Please design the small roller through which a hardened, flat wedge ramp pushes a gripper jaw. Its centre is the datum.

It turns on a fixed, hardened axle of 2.5 mm, in a pocket 6.2 mm wide whose floor lies 4 mm from the axle's centre. The ramp lies 3.5 mm from that centre, on the other side. The load is 272 N, and up to 545 N when a sprue lies off centre, while the roller rolls some 12 mm along the ramp and back, for a million cycles. It is greased once, at assembly, and plastic dust can reach it. Friction here comes straight off the grip. We need 2,000 a year.

A plain roller on its axle is enough. At a friction of 0.1 in the bore, the drag felt at the tread is only 0.1 x 1.3 / 3.5 = 0.04 of the load.

The ramp's distance sets the tread at 7 mm, which leaves 0.5 mm to the pocket's floor. A width of 6 mm leaves 0.1 mm a side. After 0.3 mm chamfers, 5.4 mm of tread bears on the ramp, at about 730 MPa, or 1,030 MPa at the peak load. That calls for a hard surface, so the roller is turned from 16MnCr5, case-hardened, and ground centreless on its tread.

The bore is 2.6 mm. Its 0.1 mm of play holds the grease, and the bearing pressure is at most 545 / (2.5 x 5.4) = 40 MPa. The wall is 2.2 mm. Both ends are alike, so it can go in either way round.

The model, in CadQuery:

```python
"""Roller."""

import cadquery as cq

BREAK = 0.3  # chamfer of edges and lead-ins
ROLLER_D, ROLLER_W, ROLLER_BORE = 7, 6, 2.6  # its play on the axle is packed with grease

roller = (
    cq.Workplane("XY")
    .circle(ROLLER_D / 2)
    .circle(ROLLER_BORE / 2)
    .extrude(ROLLER_W / 2, both=True)
    .edges("%CIRCLE")
    .chamfer(BREAK)
)

result = roller
```
